Six germicidal tubes stand round this piece, which is the backbone of a robot's lamp tower. Datum: its axis and lower end; angles from the robot's right, mm.
- Tubes: 19 thick, 894.6 long, axes at radius 90, at 30°, 90° and so on. Each must shine out over at least 140°.
- Holders: 11 high below, 12.4 above, on the end plates; each has a foot 34 wide that reaches 15.5 inward of the tube's axis.
- End plates: M6 holes at radius 93, at 0°, 60° and so on.
- Three 6 mm tie rods inside, radius 76, at 0°, 120°, 240°, pulling the ends together with 2 kN each.
- Plugs inside reach radius 63; cooling air and leads share the space.
- Leads enter behind each holder, 12 from each end.
- It passes a 211 mm opening.
- Constant UV-C light; 300 a year.

The section is the same from end to end and has six recesses. Folded from sheet it would need 24 bends, so an extrusion die is worth its price at 275 m a year. The metal, 6063-T6, stands the UV-C light.

The length is 11 + 894.6 + 12.4 = 918 mm. Each recess has a floor 32 mm wide at radius 72, which leaves 2.5 mm behind the holder's foot. Its walls flare outward, so a tube's axis sees 147°. Between the recesses lie flat faces 48 mm wide, at 100 mm from the axis.

The wall is 2.2 mm. Its area is about 6 × 139 × 2.2 = 1,835 mm², so the tie rods' 6 kN gives only 3 N/mm². Inside, radius 69.8 stays free behind the recesses for plugs and air.

Screw ports behind the flat faces are part of the section and are tapped M6, 18 mm deep, at both ends. The only other machining is drilling 12 mm lead holes, a pair at each end of every recess.

CAD program (CadQuery, mm):

```python
"""Column."""

from math import cos, radians, sin
import cadquery as cq

LAMPS = 6
COLUMN_AF, COLUMN_FACE, RECESS_R, RECESS_FLOOR = 200, 48, 72, 32
COLUMN_WALL, PORT_R, PORT_D, PORT_DEPTH = 2.2, 93, 5, 18
COLUMN_L = 918
LEAD_SLOT = (26, 12)
LEAD_SLOT_Z = 12


def grid(pitch, at=(0, 0)):
    """The four corners of a rectangle of holes."""
    return [(at[0] + i * pitch[0] / 2, at[1] + j * pitch[1] / 2) for i in (-1, 1) for j in (-1, 1)]


def ring(r, count, start=0, at=(0, 0)):
    return [(at[0] + r * cos(radians(start + 360 * k / count)), at[1] + r * sin(radians(start + 360 * k / count))) for k in range(count)]


def level(z):
    return cq.Plane.named("XY", (0, 0, z))


def holes(spots, d, depth, on):
    return cq.Workplane(on).pushPoints(spots).circle(d / 2).extrude(depth)


LAMP_ANGLES = [270 + 360 * k / LAMPS for k in range(LAMPS)]
PORT_SPOTS = ring(PORT_R, LAMPS)
SECTOR = radians(180 / LAMPS)
RECESS_LIP = (COLUMN_AF / 2 * cos(SECTOR) + COLUMN_FACE / 2 * sin(SECTOR), COLUMN_AF / 2 * sin(SECTOR) - COLUMN_FACE / 2 * cos(SECTOR))  # radial, across
LEAD_PITCH = (LEAD_SLOT[0] - LEAD_SLOT[1], COLUMN_L - 2 * LEAD_SLOT_Z)
LEAD_HOLES = grid(LEAD_PITCH, (0, COLUMN_L / 2))


def recess_plane(angle, r):
    """The floor of a lamp's recess: X across, Y up, its normal outward."""
    out = cq.Vector(cos(radians(angle)), sin(radians(angle)), 0)
    return cq.Plane(out * r, xDir=cq.Vector(0, 0, 1).cross(out), normal=out)


def column_outline():
    recess = [(RECESS_LIP[0], -RECESS_LIP[1]), (RECESS_R, -RECESS_FLOOR / 2), (RECESS_R, RECESS_FLOOR / 2), RECESS_LIP]
    corners = [
        (x * cos(radians(a)) - y * sin(radians(a)), x * sin(radians(a)) + y * cos(radians(a)))
        for a in LAMP_ANGLES
        for x, y in recess
    ]
    return cq.Workplane("XY").polyline(corners).close()


def ports(r):
    return cq.Workplane("XY").polarArray(r, 0, 360, LAMPS)


outside = column_outline().extrude(COLUMN_L).edges("|Z").fillet(0.8)
inside = column_outline().offset2D(-COLUMN_WALL, "intersection").extrude(COLUMN_L)

# open screw ports
column = (
    outside.cut(inside)
    .union(ports(PORT_R).circle(PORT_D / 2 + 2.6).extrude(COLUMN_L))
    .union(ports(PORT_R + 4).rect(3, 7).extrude(COLUMN_L))
    .cut(ports(PORT_R).circle(PORT_D / 2).extrude(COLUMN_L))
    .cut(ports(PORT_R - 4).rect(6, 2.4).extrude(COLUMN_L))
)

for z in (0, COLUMN_L - PORT_DEPTH):
    column = column.cut(holes(PORT_SPOTS, 6, PORT_DEPTH, level(z)))  # M6
for a in LAMP_ANGLES:
    column = column.cut(holes(LEAD_HOLES, LEAD_SLOT[1], COLUMN_WALL, recess_plane(a, RECESS_R - COLUMN_WALL)))

result = column
```
